- Carries lift from mid span to the wing tip on a drone's starboard side, and holds the aileron with its servo.
- Measured in mm: x aft from the nose, y from the centreline, z up from the ground.
- Inner face y 480, chord x 512–734; outer face y 832, chord x 554–740. 12 % aerofoil.
- A bonded carbon spar, a tube of 12 mm with a 10 mm bore, passes right through at x 605, z 222.5. A 9 mm peg, 4 long, enters the inner face at x 640, z 219.
- The tip's tongue, 14 × 9 × 16 long, enters at x 640, z 220, and takes an M3 screw from below at y 824.
- Aileron y 534–830.5, hinged at 82.6 % of the chord on a 2 mm wire, nose radius about 5 mm, ±20°.
- Servo 24 × 20 × 8, two M2 lugs, shaft on the hinge line just inboard of the aileron; fitted from below. A cover, 34.5 × 28.8, closes its pocket flush with the lower face; two M2 screws pass up through the cover and the lugs.
- Lift, including the tip's: 65 N at y 712 in a pull-out. Rain, −10 to 40 °C. 60 a year.

At the inner face the pull-out gives 65 N × 232 mm = 15 N m. The carbon spar can take this alone at 172 MPa, so the skin can be thin. I use sintered PA12 with 0.9 mm skin and ribs, thickened to 1.4 mm over a 44 mm wide band along the spar.

The aileron turns in a round cove with 0.7 mm of clearance. Three knuckles, each 4 mm wide, stand on the cove's wall and carry the hinge wire in 2.3 mm bores. Webs behind them join the upper and lower skins, so hinge loads don't bend a single skin.

The servo's pocket opens in the lower face, with slots for its shaft, lugs and plug. M2 inserts lie behind the lugs. The peg's hole stops the panel from turning on the round spar while the glue cures. Windows at both ends let powder out, and one at the inner end also admits the servo lead.

CAD program (CadQuery, mm):

```python
"""Outer wing right."""

import math
import cadquery as cq

SKIN = 0.9
RIB = 0.9
PLAY = 0.2  # a side, in printed sockets and sleeves
EDGE = 0.9  # thickness of trailing edges
WING_FOIL = (0.12, 0.04, EDGE)  # thickness, camber, trailing edge
WING = [(125, 470, 728, 220, 201), (832, 554, 740, 220, 208)]
PANEL_Y = 480
TIP_Y = WING[1][0]
END_GAP = 1.5  # beyond a control surface, which grows more in the heat than the panel on its carbon spar
AILERON_Y, AILERON_HINGE = (534, TIP_Y - END_GAP), 0.826  # ends; hinge as a part of the chord


def between(at):
    """The wing's row at that station, on a straight line through the two rows."""
    a, b = WING
    t = (at - a[0]) / (b[0] - a[0])
    return (at, *(p + (q - p) * t for p, q in zip(a[1:], b[1:])))


def steps(a, b, count):
    return [a + (b - a) * k / (count - 1) for k in range(count)]


def block(x0, x1, y0, y1, z0, z1):
    return cq.Solid.makeBox(x1 - x0, y1 - y0, z1 - z0, cq.Vector(x0, y0, z0))


def rod(a, b, d):
    a, b = cq.Vector(a), cq.Vector(b)
    return cq.Solid.makeCylinder(d / 2, (b - a).Length, a, b - a)


def post(d, z0, z1):
    return rod((0, 0, z0), (0, 0, z1), d)


def turned(*outline):
    """A solid of revolution about z from (radius, z) corners."""
    return cq.Workplane("XZ").polyline(list(outline)).close().revolve(360, (0, 0), (0, 1)).val()


def bore(d, depth, lead=0.5):
    """A hole from z = 0 down, with a lead-in."""
    return turned((0, 0.5), (d / 2 + lead, 0.5), (d / 2 + lead, 0), (d / 2, -lead), (d / 2, -depth), (0, -depth))


def facing(at, way, x=None):
    return cq.Location(cq.Plane(at, x, way))


def group(shapes):
    """Several solids on one stack, to cut or join in one go."""
    return cq.Workplane().newObject(list(shapes))


def closed(points):
    """An aerofoil's outline: one curve round the nose and a straight trailing edge."""
    curve = cq.Edge.makeSpline(points, parameters=list(range(len(points))))
    return cq.Wire.assembleEdges([curve, cq.Edge.makeLine(points[-1], points[0])])


def foil_at(y, u, side=0, inset=0.0):
    """The point at u of the chord on a section's upper face (side 1), lower face (-1) or camber line (0)."""
    (_, x0, x1, z0, z1), (thick, camber, edge) = between(y), WING_FOIL

    def point(s):
        v = s * s
        half = 5 * thick * (0.2969 * abs(s) - 0.126 * v - 0.3516 * v ** 2 + 0.2843 * v ** 3 - 0.1036 * v ** 4) * (x1 - x0) + edge / 2 * v
        arch = camber * ((0.8 * v - v * v) / 0.16 if v < 0.4 else (0.2 + 0.8 * v - v * v) / 0.36) * (x1 - x0)
        return cq.Vector(x0 + (x1 - x0) * v, y, z0 + (z1 - z0) * v + arch + math.copysign(half, s) * abs(side))

    s = math.sqrt(u) * (side or 1)
    if not inset:
        return point(s)
    along = (point(s + 1e-4) - point(s - 1e-4)).normalized()
    return point(s) + cq.Vector(along.z, 0, -along.x) * inset


def chord_parts(last=1.0):
    """(u, side) from the upper trailing edge round the nose to the lower one."""
    return [(last * (1 - math.cos(k / 14 * math.pi * 0.75)) / (1 - math.cos(math.pi * 0.75)), 1 if k >= 0 else -1) for k in range(14, -15, -1)]


def panel(y0, y1, inset=0.0, last=1.0):
    """A lifting surface between two span stations; with inset, the room inside it."""
    return cq.Solid.makeLoft([closed([foil_at(y, u, side, inset) for u, side in chord_parts(last)]) for y in (y0, y1)], True)


LEAD_IN = 1
OUTER_SPAR = (605, 222.5, 12, 856)
CAP_W = 44
CAP_T = 1.4
OUTER_RIBS = (545, 617, 689, 761)
TIP_TONGUE, TIP_SCREW = (633, 647, 16, 215.5, 224.5), (640, TIP_Y - 8, 211.5)  # x from, to, length, underside, top; the screw's head
PEG_X = 640
PEG_Z = 219
WIRE_D = 2
WIRE_LENGTH = 270
KNUCKLES = (20, 140, 260)
COVE_GAP = 0.7
KNUCKLE_W = 4
SERVO_L = 24
SERVO_T = 8
SERVO_H = 20
SERVO_BACK = 2.7
SERVO_LUG = (5.6, 1.2)
SERVO_LEAD_X = -7
COVER, COVER_SCREWS, COVER_HEAD = (-30, 4.5, -29), ((-25.5, -4.5), (-17, -24.5)), 6.3  # along the chord and along the hinge; the heads, below the servo's middle


def tongue_along(x0, x1, z0, z1, *stations):
    """A tongue or its slot along y; each station is a y and how much wider it is there, a side."""
    outlines = [
        [(x0 - more, y, z0 - more), (x1 + more, y, z0 - more), (x1 + more, y, z1 + more), (x0 - more, y, z1 + more)]
        for y, more in stations
    ]
    return cq.Solid.makeLoft([cq.Wire.makePolygon([cq.Vector(p) for p in points], close=True) for points in outlines], True)


def insert_hole(d, length, deep=1.5):
    """For a heat-set insert from z = 0 down, with room for the screw's tip."""
    return turned((0, 0.2), (d / 2 + 0.5, 0.2), (d / 2 + 0.5, -length - deep), (0, -length - deep))


def countersink(d, depth):
    """For an ISO 10642 head that is flush with z = 0."""
    return turned((0, 3), (1.12 * d + 0.02, 3), (1.12 * d + 0.02, 0), (d / 2 + 0.2, -0.62 * d + 0.18), (d / 2 + 0.2, -depth), (0, -depth))


def hinge_circle(y):
    """The aileron's round nose at one station: centre, radius and the way aft."""
    u = AILERON_HINGE
    centre = foil_at(y, u)
    r = min((foil_at(y, v, 1) - centre).Length for v in steps(u - 0.03, u + 0.03, 121))
    return centre, r, (centre - foil_at(y, u - 0.08)).normalized()


def hinge_frame(y):
    """z outward along the hinge line, x aft."""
    centre, _, aft = hinge_circle(y)
    way = (foil_at(WING[1][0], AILERON_HINGE) - foil_at(WING[0][0], AILERON_HINGE)).normalized()
    return facing(centre, way, aft - way * aft.dot(way))


AILERON_SERVO = hinge_frame(AILERON_Y[0] - SERVO_BACK)
WIRE_Y = TIP_Y - 0.3
AILERON_WIRE = hinge_frame(WIRE_Y)
TIP_SCREW_AT = cq.Location(TIP_SCREW, (1, 0, 0), 180)
COVER_SCREW_AT = [AILERON_SERVO * facing((x, COVER_HEAD, z), (0, 1, 0)) for x, z in COVER_SCREWS]  # +y of the servo points down
COVER_GRIP = COVER_HEAD + SERVO_LUG[1] / 2


def servo_body(more, z0, z1=0):
    r = SERVO_T / 2 + more
    return block(SERVO_T / 2 - SERVO_L - more, 0, -r, r, z0, z1).fuse(post(2 * r, z0, z1)).clean()


def flat_lugs(y0, y1, more=0.0):
    """The wing servo's two lugs, which lie in its middle plane."""
    r, ((x0, z0), (x1, z1)) = SERVO_LUG[0] / 2 + more, COVER_SCREWS
    return [block(x0 - r, SERVO_T / 2 - SERVO_L + 1, y0, y1, z0 - r, z0 + r), block(x1 - r, x1 + r, y0, y1, z1 - r, 1 - SERVO_H)]


def ovals(y, windows):
    """Oval windows through a rib, each given by its x, half length and half height."""
    _, x0, x1, _, _ = between(y)
    cuts = []
    for x, long, high in windows:
        u = (x - x0) / (x1 - x0)
        centre, aft = foil_at(y, u), foil_at(y, u + 0.01) - foil_at(y, u - 0.01)
        plane = cq.Plane(centre - cq.Vector(0, 3, 0), aft, (0, 1, 0))
        cuts.append(cq.Workplane(plane).ellipse(long, high).extrude(6).val())
    return cuts


def rib(y):
    """A rib with oval windows."""
    _, x0, x1, z0, _ = between(y)
    windows = [((x0 + 600) / 2, (600 - x0) / 2 - 7, 5.5), (652, 30, 4.5)]
    return block(x0 - 5, x1 + 5, y - RIB / 2, y + RIB / 2, z0 - 30, z0 + 30).cut(*ovals(y, windows))


def sleeve(tube, y0, y1, web):
    x, z, d, _ = tube
    return [rod((x, y0, z), (x, y1, z), d + 2 * (PLAY + RIB)), block(x - web / 2, x + web / 2, y0, y1, 190, 250)]


def cove(y0, y1, more=0.0):
    """The room that a control surface swings in."""
    circles, behind = [], []
    for y in (y0, y1):
        centre, r, aft = hinge_circle(y)
        up, lip = cq.Vector(-aft.z, 0, aft.x), centre - aft * (0.62 * r + more)
        circles.append(cq.Workplane(cq.Plane(centre, aft, (0, 1, 0))).circle(r + COVE_GAP + more).val())
        behind.append(cq.Wire.makePolygon([lip - up * 20, lip + up * 20, lip + up * 20 + aft * 70, lip - up * 20 + aft * 70], close=True))
    return [cq.Solid.makeLoft(circles, True), cq.Solid.makeLoft(behind, True)]


def knuckles():
    """Lugs on the cove's wall, which carry the hinge wire."""
    lugs = []
    for back in KNUCKLES:
        reach = hinge_circle(WIRE_Y - back)[1] + COVE_GAP + 0.5
        faces = (-back - KNUCKLE_W / 2, -back + KNUCKLE_W / 2)
        lugs.append(post(5.6, *faces).fuse(block(-reach, 0, -2.2, 2.2, *faces)).clean().moved(AILERON_WIRE))
    return lugs


def knuckle_webs():
    """Join the two skins behind each knuckle."""
    return [block(-13, 0, -14, 14, -back - 2.5, -back + 2.5).moved(AILERON_WIRE) for back in KNUCKLES]


def cover_room(more=0.0):
    x0, x1, z0 = COVER
    return block(x0 - more, x1 + more, SERVO_T / 2, 20, z0 - more, more - 0.2)


def outer_wing():
    """Mid span to the tip: servo pocket, aileron cove, knuckles and the socket for the tip's tongue."""
    (x0, x1, z0), (tx0, tx1, long, low, high) = COVER, TIP_TONGUE
    spar_x, spar_z, spar_d, _ = OUTER_SPAR

    caps = block(spar_x - CAP_W / 2, spar_x + CAP_W / 2, PANEL_Y, TIP_Y, 190, 250).cut(panel(PANEL_Y - 1, TIP_Y + 1, CAP_T, 0.9))
    room = (
        cq.Workplane(obj=panel(PANEL_Y + 1.2, TIP_Y - 1.2, SKIN, 0.95))
        .cut(group([*cove(AILERON_Y[0] - 2.5, TIP_Y + 1, 1), *knuckle_webs()]))
        .cut(group(rib(y) for y in OUTER_RIBS))
        .cut(group(caps.Solids()))
        .cut(group([
            *sleeve(OUTER_SPAR, PANEL_Y, TIP_Y, 1),
            block(x0 - 1.5, x1 + 1.5, -20, 20, z0 - 1.5, 2).moved(AILERON_SERVO),
            block(tx0 - 2, tx1 + 2, TIP_Y - long - 2, TIP_Y, 190, high + 2.4),
        ]))
    )

    spar_hole = bore(spar_d + 2 * PLAY, TIP_Y - PANEL_Y + 1).moved(facing((spar_x, PANEL_Y, spar_z), (0, -1, 0)))
    wire_hole = post(WIRE_D + 0.3, -WIRE_LENGTH, 1).moved(AILERON_WIRE)
    peg_hole = rod((PEG_X, PANEL_Y - 3, PEG_Z), (PEG_X, PANEL_Y + 3, PEG_Z), 9 + 2 * PLAY)
    tip_socket = tongue_along(
        tx0 - PLAY, tx1 + PLAY, low, high + 2 * PLAY,
        (TIP_Y - long - 0.5, 0), (TIP_Y - LEAD_IN, 0), (TIP_Y + 0.5, LEAD_IN + 0.5),
    )
    servo_pocket = [
        cover_room(0.2),
        servo_body(PLAY, -SERVO_H - PLAY),
        block(SERVO_T / 2 - SERVO_L - PLAY, SERVO_T / 2 + PLAY, 0, 20, -SERVO_H - PLAY, 0),
    ]
    # ways for the shaft, the plug and the lugs
    servo_ways = [
        post(4.8, -1, 3),
        block(-2.4, 2.4, 0, 20, -1, 3),
        block(SERVO_LEAD_X - 4.7, SERVO_LEAD_X + 4.7, -2.5, 4.5, z0 - 3, -1),
        *flat_lugs(-SERVO_LUG[1] / 2, 5, PLAY),
    ]

    return (
        cq.Workplane(obj=panel(PANEL_Y, TIP_Y))
        .cut(room.solids())
        .cut(group(cove(AILERON_Y[0] - 1, TIP_Y + 1)))
        .union(group(knuckles()))
        .cut(group([spar_hole, wire_hole]))
        .cut(group([peg_hole, countersink(3, 6).moved(TIP_SCREW_AT), tip_socket]))
        .cut(group([*ovals(PANEL_Y, [(555, 24, 6), (686, 14, 3.2)]), *ovals(TIP_Y, [(578, 11, 5), (672, 12, 3)])]))
        .cut(group(s.moved(AILERON_SERVO) for s in servo_pocket))
        .cut(group(s.moved(AILERON_SERVO) for s in servo_ways))
        .cut(group(insert_hole(2, 3, 1).moved(at * cq.Location((0, 0, -COVER_GRIP))) for at in COVER_SCREW_AT))
    )


result = outer_wing()
```
